A tracked robot's front idler sits on a 20 mm thick steel slide that moves along the hull to tension the track. We need the piece that guides the slide and keeps it against the wall. Two are used per slide, 92 mm apart.

Take the wall's outer face as datum. The wall is 11 mm thick there, with a 16.3 mm hole, reachable from inside, and the joint must be watertight. The slide has slots 24.2 mm wide and travels 53 mm. It must still move when everything is tight.

The track pulls the idler rearwards with up to 3 kN, 102 mm out from the wall. The slide then pivots on its rear edge, at least 120 mm behind the front stud. An idler rim turns 42 mm out from the wall; stay 5 mm clear of it. Expect mud and water. 240 a year.

The slide tries to lever itself off the wall. If one stud takes it all, it sees 3 kN × 102 / 120 = 2.55 kN, only 16 MPa in an M16 thread of 157 mm². Size is therefore set by the slot and the hole.

I turn it from 36 mm hexagon bar, so the head needs no milled flats. Stainless 420 keeps the sliding faces from rusting in the mud without a coating.

The journal is 23.94 mm, for the 24.2 mm slot, and 20.5 mm long. Its shoulder seats on the wall, so tightening the nut can't pinch the 20 mm slide, which keeps 0.5 mm of play. The 6 mm head overlaps the slot by 5.9 mm on each side and ends 26.5 mm from the wall, clear of the idler.

Inside, 31 mm of M16 stud passes the 11 mm wall, a 1.5 mm bonded seal and a 14.8 mm nut. The seal closes the gap between nut and wall, but water could still creep along the nut's thread. The thread therefore gets anaerobic locker, which seals it and keeps the nut from working loose.

The part in build123d (millimetres):

```python
"""Slide stud."""

import math
from build123d import *

RUN = 0.06
SLIDE_T = 20
STUD_D = 24
STUD_HEX = 36
SLIDE_PLAY = 0.5  # under the heads of its studs; both faces of the slide are milled


def turned(profile, mode=Mode.ADD):
    """Revolves a half section, given as (diameter, z), about Z."""
    with BuildSketch(Plane.XZ, mode=Mode.PRIVATE) as section:
        Polygon(*[(d / 2, z) for d, z in profile], align=None)
    revolve(section.sketch, Axis.Z, mode=mode)


def prism(outline, height, plane=Plane.XY, corner=0, mode=Mode.ADD):
    """Extrudes a polygon from a plane, with its corners rounded."""
    with BuildSketch(plane, mode=Mode.PRIVATE) as shape:
        Polygon(*outline, align=None)
        if corner:
            fillet(shape.vertices(), corner)
    extrude(shape.sketch, height, dir=plane.z_dir, mode=mode)


def polar(r, degrees):
    return r * math.cos(math.radians(degrees)), r * math.sin(math.radians(degrees))


def hexagon(flats):
    return [polar(flats / math.sqrt(3), 60 * k) for k in range(6)]


def wall_stud(z):
    """Half section of the M16 stud that passes through the tub's wall, up to its shoulder at z."""
    return [(0, z - 31), (13, z - 31), (16, z - 29.5), (16, z)]


with BuildPart() as part:
    turned([*wall_stud(0), (STUD_D - RUN, 0), (STUD_D - RUN, SLIDE_T + SLIDE_PLAY), (0, SLIDE_T + SLIDE_PLAY)])
    prism(hexagon(STUD_HEX), 6, Plane.XY.offset(SLIDE_T + SLIDE_PLAY))

result = part.part
```
